The operator console is a steel shell, open at the rear, that comes off forward for service. What it closes onto stays on the machine, and that is your piece. 60 a year.

The datum is the shell's top centre, seen from the front: x right, y up, z forward from the mounting face.
- **Shell:** 1.2 mm wall, 400 mm wide outside down to y −250, then narrowing to 312 mm at y −465; corners of 30 mm radius. Each side wall has 4.5 mm holes at y −110 and −210, z 16. The bottom wall has an earth stud at x −70, z 25.
- **Mounting face:** a flat 6 mm plate that ties the frame's corner, with twelve 9 mm holes for M8. The screws that hold it to the frame go in through your piece. Six are at x −170, −90 and −10 with y −35 and −75; six are at x 30 and 70 with y −115, −195 and −275.
- **Cable conduit:** enters at x −120, y −290 through an M32 gland.

The filled shell weighs about 5 kg, and people press its buttons. It holds mains wiring, so earth it.

The shell must slide on over this plate and be screwed from the sides, so the plate follows the shell's inside with 0.5 mm of play, and so do the screw tabs.

It is 2 mm DC01, laser-cut. All twelve 9 mm holes are used: their screws also hold the mounting plate to the frame, so none may be left out, and the thin sheet lies flat between them.

On each side a tab 130 mm wide is bent forward, 0.5 mm inside the shell's inner wall and 26 mm deep. It has 5.4 mm holes at y −110 and −210, z 16, for clinched M4 nuts, so the shell's screws need no hand behind them. Gaps of 3 mm beside each tab let it bend without tearing the edge.

Tabs flush with the shell's inner walls, which are 397.6 mm apart, would leave it no play: about 0.08 mm of powder on each of the four faces makes them bind by some 0.3 mm. So the tabs measure 396.6 mm across, which leaves about 0.7 mm once all is coated; the screws then draw the shell's walls onto them.

A 32.4 mm hole takes the gland, and a 5 mm hole below it a clinched earth stud. The mains' earth wire comes in through the conduit and ends on this stud, and a second wire from it to the shell's own stud earths the shell, as coated faces and screws are no sure earth.

The outer edge is broken by 0.3 mm with the grinder, at the front as well as the rear, and so are the tabs' edges, as a hand meets them when the shell is off. The tabs' free corners have a 3 mm radius, so that the break runs on down their sides. The plate's edges within the 3 mm gaps, too narrow for a finger, stay as cut. Then the piece is powder coated, with the holes for the nuts and the stud plugged, so that these clinch into bare steel.

The part in build123d (millimetres):

```python
"""Console back."""

from collections import namedtuple
from build123d import *

X, Y, Z = Vector(1, 0, 0), Vector(0, 1, 0), Vector(0, 0, 1)
BOTH = (-1, 1)
PITCH = {3: 0.5, 4: 0.7, 5: 0.8, 6: 1, 8: 1.25, 10: 1.5, 12: 1.75}
TAP_DRILL = {4: 3.3, 5: 4.2, 6: 5, 8: 6.8, 10: 8.5, 12: 10.2}
LEAD_IN = 0.5
EDGE_BREAK, LONG_EDGE = 0.3, 60  # on the cut edges that a hand meets, where a piece is too large to tumble
Holes = namedtuple("Holes", "kind d depth mouths way", defaults=[-Z])
CELL = 40
SLOTS = (-CELL / 2, CELL / 2)
WIDTH = 3160
TOP_Z = 1680
CORNER_ROWS = (100, 180, 260)
SHEET, BEND_R = 1.2, 1.5
GLAND_D = 32
HOLE_PLAY = 0.4
CONSOLE_X = 1490
CONSOLE_TOP = 1695
CONSOLE_R = 30
CONSOLE_HALF = [(200, 0), (200, -250), (156, -465)]
CONSOLE_BACK_T, CONSOLE_SCREW_Y, CONSOLE_SCREW_Z, CONSOLE_GLAND, CONSOLE_EARTH = 2, (-110, -210), 16, (-120, -290), (-70, -380)


def at(x=0, y=0, z=0, up=Z, along=None):
    """A place whose z axis is up and whose x axis is along."""
    return Location(Plane((x, y, z), x_dir=along or (Y if abs(up.X) > 0.9 else X), z_dir=up))


def mirrored(half):
    """A whole outline, counter-clockwise, from its right half given from the top down."""
    return half[::-1] + [(-x, y) for x, y in half if x]


def block(xs, ys, zs, mode=Mode.ADD):
    """A box; each size is a pair of limits, or a width about the middle."""
    spans = [sorted(s) if isinstance(s, tuple) else (-s / 2, s / 2) for s in (xs, ys, zs)]
    with Locations(tuple(s[0] for s in spans)):
        Box(*(s[1] - s[0] for s in spans), align=Align.MIN, mode=mode)


def outline(points, plane=Plane.XY, radius=0):
    with BuildSketch(plane) as sketch:
        Polygon(*points, align=None)
        if radius:
            fillet(sketch.vertices(), radius)
    return sketch.sketch


def turned(profile):
    revolve(outline(profile, Plane.XZ), Axis.Z)


def blind_thread(d, depth, pitch=None):
    """Half the section of a blind tapped hole from its mouth, as (radius, depth)."""
    core, drilled = (d - pitch if pitch else TAP_DRILL[d]) / 2, depth + 2.5 * (pitch or PITCH[d])
    return [(d / 2, 0), (d / 2, depth), (core, depth), (core, drilled), (0, drilled + 0.6 * core)]


def drill(sets):
    """Cuts sets of holes into the piece being built."""
    for kind, d, depth, mouths, way in sets:
        r = d / 2
        section = blind_thread(d, depth) if kind == "tap" else [*([(r + LEAD_IN, 0), (r, LEAD_IN)] if kind in ("fit", "seat") else [(r, 0)]), (r, depth), (0, depth)]
        with BuildPart() as cutter:
            turned([(0, 0), *section])
        with Locations(*(at(*mouth, way) for mouth in mouths)):
            add(cutter.part, mode=Mode.SUBTRACT)


def flange(root, outward, width, legs, t=SHEET, r=BEND_R, up=Z):
    """A folded edge that starts at root on the sheet's underside: legs of (angle, straight length), positive toward up."""
    plane = Plane(root, x_dir=outward, z_dir=outward.cross(up))
    here, heading = Vector(0, 0), 0
    with BuildSketch(plane) as section:
        for angle, length in legs:
            normal, turned_normal = Y.rotate(Axis.Z, heading), Y.rotate(Axis.Z, heading + angle)
            centre = here + normal * (r + t if angle > 0 else -r)
            under, over = ([centre + (p - centre).rotate(Axis.Z, angle * k / 2) for k in range(3)] for p in (here, here + normal * t))
            heading += angle
            here = under[2] + X.rotate(Axis.Z, heading) * length
            with BuildLine():
                ThreePointArc(*under)
                Polyline(under[2], here, here + turned_normal * t, over[2])
                ThreePointArc(*over)
                Line(over[0], under[0])
            make_face()
    extrude(section.sketch, width / 2, both=True)


def cut_edges(piece, t):
    """The long straight edges of the narrow faces that the laser leaves in sheet of thickness t."""
    cuts = [face for face in piece.faces().filter_by(GeomType.PLANE) if 2 * face.area / face.outer_wire().length < t]
    return ShapeList(edge for face in cuts for edge in face.edges().filter_by(GeomType.LINE) if edge.length > LONG_EDGE)


def break_edges(edges, size):
    """Runs on round the corner radii. With size 0 the piece stays as it leaves laser and brake."""
    if size:
        chamfer(edges, size)


CORNER_HOLES = [(row, CELL + s) for row in CORNER_ROWS for s in SLOTS]


def console_outline(inset=0):
    with BuildSketch() as sketch:
        add(outline(mirrored(CONSOLE_HALF), radius=CONSOLE_R))
        if inset:
            offset(amount=-inset)
    return sketch.sketch


CONSOLE_W = 2 * CONSOLE_HALF[0][0]
edge = EDGE_BREAK

t, play = CONSOLE_BACK_T, 0.5  # play on each side, so that the coated shell slides on over the plate and its tabs
reach = CONSOLE_W / 2 - SHEET - play
middle, width = sum(CONSOLE_SCREW_Y) / 2, CONSOLE_SCREW_Y[0] - CONSOLE_SCREW_Y[1] + 30
corner = (WIDTH / 2 - CONSOLE_X, TOP_Z - CONSOLE_TOP)


def screw_tab(s):
    """The tab on side s. Its round corners let the edge break run on down its sides."""
    with BuildPart() as tab:
        block((s * (reach - 3 * t), s * (reach - 2 * t)), (middle - width / 2, middle + width / 2), (0, t))
        flange((s * (reach - 2 * t), middle, 0), s * X, width, [(90, CONSOLE_SCREW_Z + 6)], t, t)
        fillet(tab.edges().group_by(Axis.Z)[-1].filter_by(Axis.X), 3)
        break_edges(cut_edges(tab, t).group_by(Axis.Z)[-1], edge)
    return tab.part


with BuildPart() as piece:
    extrude(console_outline(SHEET + play), t, dir=Z)
    break_edges(cut_edges(piece, t), edge)  # all round, front and rear
    for s in BOTH:
        block((s * (reach - 3 * t), s * CONSOLE_W / 2), (middle - width / 2 - 3, middle + width / 2 + 3), (0, t), Mode.SUBTRACT)
        add(screw_tab(s))
    drill([Holes("clear", 5.4, CONSOLE_W, [(CONSOLE_W / 2, y, CONSOLE_SCREW_Z) for y in CONSOLE_SCREW_Y], -X),
           Holes("clear", 9, t, [(corner[0] - u, corner[1] - v, t) for p in CORNER_HOLES for u, v in (p, p[::-1])]),
           Holes("clear", GLAND_D + HOLE_PLAY, t, [(*CONSOLE_GLAND, t)]), Holes("clear", 5, t, [(*CONSOLE_EARTH, t)])])

result = piece.part
```
